People roll a cabinet with a robot on it up to a machine, and they hold it by two bought handles. Each handle needs a lug under the edge of a 12.7 mm steel plate.

The handle is a 26 mm grip, 115 mm long, with an M10 stud 12 mm long. It points sideways out from under the plate, level, with its axis 18 mm below the plate's underside. Its inner end bears on the lug's outer face, which stands 12 mm in from the plate's edge. The lug's middle is 28 mm from the plate's end, and a 13 mm hole goes through that corner of the plate, 22 mm in from both edges. Reckon with 200 N from a hand in any direction, 60 mm out along the grip. The place gets wet with coolant. We make 3,000 a year.

A small flat tab in S235 does this, laser cut and welded on edge to the plate's underside. It is 12.7 mm thick, so the 12 mm stud finds thread over its whole length and doesn't come out behind.

The weld line sees the worst load. With 200 N at 66 mm from the tab's middle, the moment is 13 Nm. On a section 32 mm wide and 12.7 thick that is about 15 MPa, so nothing thicker or ribbed is needed.

The plate's corner hole is in the way, though. At 22 mm in from the edge that the handle points out of, the tab blocks most of it, and the weld along the tab's inner face loses 12 of its 32 mm. The plate's designer is therefore asked to put the hole 45 mm in from that edge at each handle, still 22 mm from the plate's end, and to move anything bolted there with it. The hole then clears the tab by nearly 14 mm, which leaves room for the weld and for an M12 washer, and the tab is welded along its full width.

The tab is 34 mm high, with its M10 thread 18 mm below the welded edge. That leaves 16 mm of steel below the hole's centre. The two lower corners are rounded to 5 mm, since hands and sleeves pass there. The upper corners stay square for the weld. It is painted after welding, with the thread masked.

CAD program (build123d, mm):

```python
"""Handle lug, lying flat. The origin is on the thread's axis at the inner face; Y points up to the plate, whose underside is at Y = 18."""

from typing import NamedTuple
from build123d import *

PITCH = {3: 0.5, 4: 0.7, 5: 0.8, 6: 1, 8: 1.25, 10: 1.5}
PLATE = 12.7
LUG = (32, 34, 18)
HANDLE_STUD = (10, 12)
DOWN = (0, 0, -1)


class Holes(NamedTuple):
    """Like holes: their mouths, their way in, and whether they are drilled, counterbored, reamed or tapped."""

    kind: str
    mouths: list
    way: tuple
    d: float
    depth: float
    fine: float = 0
    overrun: float = 1  # of the drill, past the reamed depth

    pitch = property(lambda h: h.fine or PITCH[h.d])
    core = property(lambda h: round(h.d - h.pitch + 0.001, 1) if h.kind == "tap" else round(h.d - 0.2, 1))
    core_depth = property(lambda h: h.depth + (2.5 * h.pitch if h.kind == "tap" else h.overrun))


def bores(groups):
    """What the drills, reamers and taps take away."""
    tools = []
    for h in groups:
        for mouth in h.mouths:
            tools.append(Solid.make_cylinder(h.d / 2, h.depth, Plane(mouth, z_dir=h.way)))
            if h.kind in ("tap", "ream"):
                tools.append(Solid.make_cylinder(h.core / 2, h.core_depth, Plane(mouth, z_dir=h.way)))
            if h.kind == "blind":  # ends in the drill's point
                tools.append(Solid.make_cone(h.d / 2, 0, 0.3 * h.d, Plane(mouth, z_dir=h.way).offset(h.depth)))
    return tools


def lug_blank():
    width, height, drop = LUG
    with BuildSketch() as blank:
        with Locations((0, drop)):
            Rectangle(width, height, align=(Align.CENTER, Align.MAX))
        fillet(blank.vertices().group_by(Axis.Y)[0], 5)
    return blank.sketch


def lug_holes():
    return [Holes("tap", [(0, 0, PLATE)], DOWN, HANDLE_STUD[0], PLATE + 3)]


with BuildPart() as lug:
    extrude(lug_blank(), PLATE)
    add(bores(lug_holes()), mode=Mode.SUBTRACT)

result = lug.part
```
